- Guards fingers from a small toothed belt drive and keeps dust out of it.
- Datum: centre of the rim, z outward from the plate that it closes; mm.
- Plate: 49.5 x 104.5, with M3 threads at x ±20.5, y ±48. The lower two are only 4.5 deep, and a sliding part lies behind them.
- Pulley axes: y 27.25 and y −29.75, flanges 26 across. The upper pulley has a 16 mm hub that reaches z 21.2; the lower shaft reaches z 15.
- Belt: 24.5 across its loop.
- Room outward: z 35. Sideways it must stay within the plate.
- No load but handling. It comes off for belt changes.
- 1,500 a year.

At 1,500 a year a deep, closed shell is worth a mould, so it is injection moulded in ABS with a 2 mm wall and 3° of draft.

It stands 25.5 mm high. The outside is crowned, 130 mm radius across and 900 mm along, so the inside is lower toward the sides and ends than in the middle. Over the upper hub it still leaves more than 1.3 mm.

The screws sit in recessed corners with their seats at z 14. An M3 x 18 screw then reaches 4 mm into the plate and stays short of the part behind the 4.5 mm threads. The recess leaves 3.5 mm round each screw axis, enough for a 5.7 mm button head.

The screw holes taper from 3.7 mm at the rim to 3.4 mm, so that pins on the core can form them and draw out with it. The inside has no undercuts.

The model, in CadQuery:

```python
"""Belt cover."""

import cadquery as cq

CASE_W = 49.5
CASE_L = 104.5
CASE_R = 2
LID_H, LID_DRAFT, LID_EDGE, LID_CROWN, LID_WALL = 25.5, 3, 5, (130, 900), 2
LID_SCREW_X, LID_SCREW_Y, LID_SEAT, LID_RECESS_R, LID_BOSS_R = 20.5, 48, 14, 3.5, 3.1
CLEAR = {2.5: 2.9, 3: 3.4, 4: 4.5}


def both(v):
    return (-v, v)


LID_SPOTS = [(x, y) for x in both(LID_SCREW_X) for y in both(LID_SCREW_Y)]


def cut_lid_corners(body, z, r, taper):
    """Takes the four corners off from z upward, as far in as r about each screw."""
    corners = (
        cq.Workplane("XY", origin=(0, 0, z))
        .rarray(2 * (LID_SCREW_X - r) + 20, 2 * (LID_SCREW_Y - r) + 20, 2, 2)
        .rect(20 - 2 * r, 20 - 2 * r)
        .offset2D(r)
        .extrude(LID_H, taper=-taper)
    )
    return body.cut(corners)


def lid_form(inset):
    """The belt cover as a solid, or with its wall as inset the room in it."""
    across, along = LID_CROWN
    crown = (
        cq.Workplane(obj=cq.Solid.makeTorus(along - across, across - inset))
        .rotate((0, 0, 0), (0, 1, 0), 90)
        .translate((0, 0, LID_H - along))
    )
    form = (
        cq.Workplane("XY")
        .rect(CASE_W - 2 * inset, CASE_L - 2 * inset)
        .extrude(LID_H + 1, taper=LID_DRAFT)
        .intersect(crown)
        .faces(">Z")
        .edges()
        .fillet(LID_EDGE - inset)
    )
    return cut_lid_corners(form, LID_SEAT - inset, LID_RECESS_R + inset, 1.5)


def lid_room():
    """The room in the belt cover and its screw holes, all formed by the mould's core."""
    room = cut_lid_corners(lid_form(LID_WALL), 0, LID_BOSS_R, 1)
    room = room.edges().filter(lambda e: e.Center().z > 1).fillet(0.6)
    hole = cq.Solid.makeCone(CLEAR[3] / 2 + 0.15, CLEAR[3] / 2, LID_SEAT)
    holes = cq.Workplane("XY").pushPoints(LID_SPOTS).eachpoint(lambda loc: hole.moved(loc))
    return room.union(holes)


cover = (
    lid_form(0)
    .edges()
    .filter(lambda e: 1 < e.Center().z < LID_SEAT / 2 + 0.1)
    .fillet(CASE_R)
    .cut(lid_room())
)

result = cover
```
